- A pair of rockers tilts a demolition robot's breaker. This pin joins the two and turns with them. One is used at the rockers' pivot on the arm, one at the cylinder that drives them.
- Datum: middle of the pin's length.
- Rockers: 25.4 mm plates with 60 mm bores, their inner faces at ±89.
- Between them sits a greased hub up to 177 wide, with a 60 mm bronze bush at each end. The pin swings in it.
- A 12.7 mm keeper lies on each rocker's outer face. It is held to the pin by three countersunk M10 × 30 screws on a 38 mm circle, and stops the pin from turning in the rockers.
- Load: up to 141 kN across the pin, with shocks.
- Grit and water.
- 120 a year.

Two sections share 141 kN, so the shear is only 25 MPa. Bending rules. Each half of the hub loads the pin about 47 mm inside the middle of its rocker, which gives 3.3 kNm and about 156 MPa. 42CrMo4 takes that with room for shocks. Its surface is hardened and ground to run in bronze.

The diameter is 59.94, for 0.06 of play in the 60 mm bores. The length of 228.8 ends flush with the rockers' outer faces, so the keepers lie flat on both.

Each end has three M10 threads, 20 mm deep, for screws that reach 17.3 mm in. The drillings keep their full width to 25 mm, just short of the rocker's inner face. The drill's points run about 2 mm past that face and take 4% of the shear section, which raises the shear from 25 to 26 MPa and does no harm. Chamfers of 1 mm lead the pin through the bushes.

The part in build123d (millimetres):

```python
"""Rocker pin."""

import cmath
import math
from build123d import *

T25 = 25.4
PIN_PLAY = 0.06
ROCKER_Z = 89
KEEPER_CIRCLE = 38


def swing(origin, angle, point):
    return origin + point * cmath.rect(1, math.radians(angle))


def xy(point):
    return point.real, point.imag


def circle_of(across, count, start=0):
    return [xy(swing(0, start + 360 * k / count, across / 2)) for k in range(count)]


def rod(d, start, end, mode=Mode.ADD):
    """A round from one point to another: a boss, or a drilled hole."""
    add(Solid.make_cylinder(d / 2, (Vector(end) - Vector(start)).length, Plane(start, z_dir=Vector(end) - Vector(start))), mode=mode)


ROCKER_HALF = ROCKER_Z + T25

with BuildPart() as pin:
    Cylinder((60 - PIN_PLAY) / 2, 2 * ROCKER_HALF)
    chamfer(pin.edges().filter_by(GeomType.CIRCLE), 1)
    for side in (-1, 1):
        for x, y in circle_of(KEEPER_CIRCLE, 3):
            rod(10, (x, y, side * ROCKER_HALF), (x, y, side * (ROCKER_HALF - 20)), Mode.SUBTRACT)
            rod(8.5, (x, y, side * ROCKER_HALF), (x, y, side * (ROCKER_HALF - 25)), Mode.SUBTRACT)

result = pin.part
```
